Two upright supports, 600 a year, carry the swinging spring can that balances a palletizing robot's arm. Each holds one trunnion bush, 46 mm outside with 22 mm of length behind its flange, and stands on a steel foot plate 25 mm thick, whose top is 241 mm below the trunnion axis. The plate reaches 118 mm in front of the axis and 86 mm behind it. At worst each support is pulled forward with 9.7 kN and upward with 5.2 kN, at every lift. The can's rear lid is wider than the space between the supports, and comes to within about 90 mm of the axis from behind.

The pull wants to tip the support forward over the front edge of its foot. I therefore put the foot off centre: 86 mm in front of the axis and 54 behind, which also keeps it clear of the can.

It is laser-cut from 25 mm S355 plate, thick enough for the bush and for M12 threads in its lower edge. From the 140 mm foot it tapers to a 40 mm radius round the bush, which leaves 17 mm of wall. Bending at the foot is 9.7 × 0.241 = 2.3 kN m, or 29 MPa.

Three M12 screws, 50 mm apart, come up through the foot plate into threads 28 mm deep. About the front edge the tipping moment is 9.7 × 241 + 5.2 × 86 = 2,785 N m. The rear screw takes about 17 kN of it, well below a high-grade M12's preload.

The bore is chamfered at both ends, so the bush can be pressed in from either side. One piece then serves left and right.

CAD program (CadQuery, mm):

```python
"""Cradle side, drawn lying flat: the trunnion axis is the z axis, y points up and -x to the front."""

import math
import cadquery as cq

CRADLE_Z = 786
CAN_PIVOT = (300, 1052)
CRADLE_W = 140
CRADLE_T = 25
CRADLE_X = -16
CRADLE_H, CRADLE_SCREWS = CAN_PIVOT[1] - CRADLE_Z - CRADLE_T, [CRADLE_X + x for x in (-50, 0, 50)]
CRADLE_R = 40
CRADLE_BORE, BORE_LEAD = 46, 1
TAP_D, TAP_DEPTH = 12, 28
DRILL_D, DRILL_DEPTH = 10.2, 31.5


def tangent_point(x, y, r, side):
    """Where the line from (x, y) touches the circle of radius r round the origin."""
    angle = math.atan2(y, x) + side * math.acos(r / math.hypot(x, y))
    return r * math.cos(angle), r * math.sin(angle)


front = (CRADLE_X - CRADLE_W / 2, -CRADLE_H)
back = (CRADLE_X + CRADLE_W / 2, -CRADLE_H)

result = (
    cq.Workplane("XY")
    .moveTo(*front)
    .lineTo(*back)
    .lineTo(*tangent_point(*back, CRADLE_R, 1))
    .threePointArc((0, CRADLE_R), tangent_point(*front, CRADLE_R, -1))
    .close()
    .extrude(CRADLE_T)
)

# trunnion bore with a lead-in chamfer at both ends
result = result.cut(cq.Workplane("XY").circle(CRADLE_BORE / 2).extrude(CRADLE_T))
result = result.edges(cq.selectors.RadiusNthSelector(0)).chamfer(BORE_LEAD)

# M12 taps in the bottom edge, with the tapping drill running on past the thread
result = (
    result.copyWorkplane(cq.Workplane("XZ", origin=(0, -CRADLE_H, 0)))
    .pushPoints([(x, CRADLE_T / 2) for x in CRADLE_SCREWS])
    .cboreHole(DRILL_D, TAP_D, TAP_DEPTH, DRILL_DEPTH)
)
```
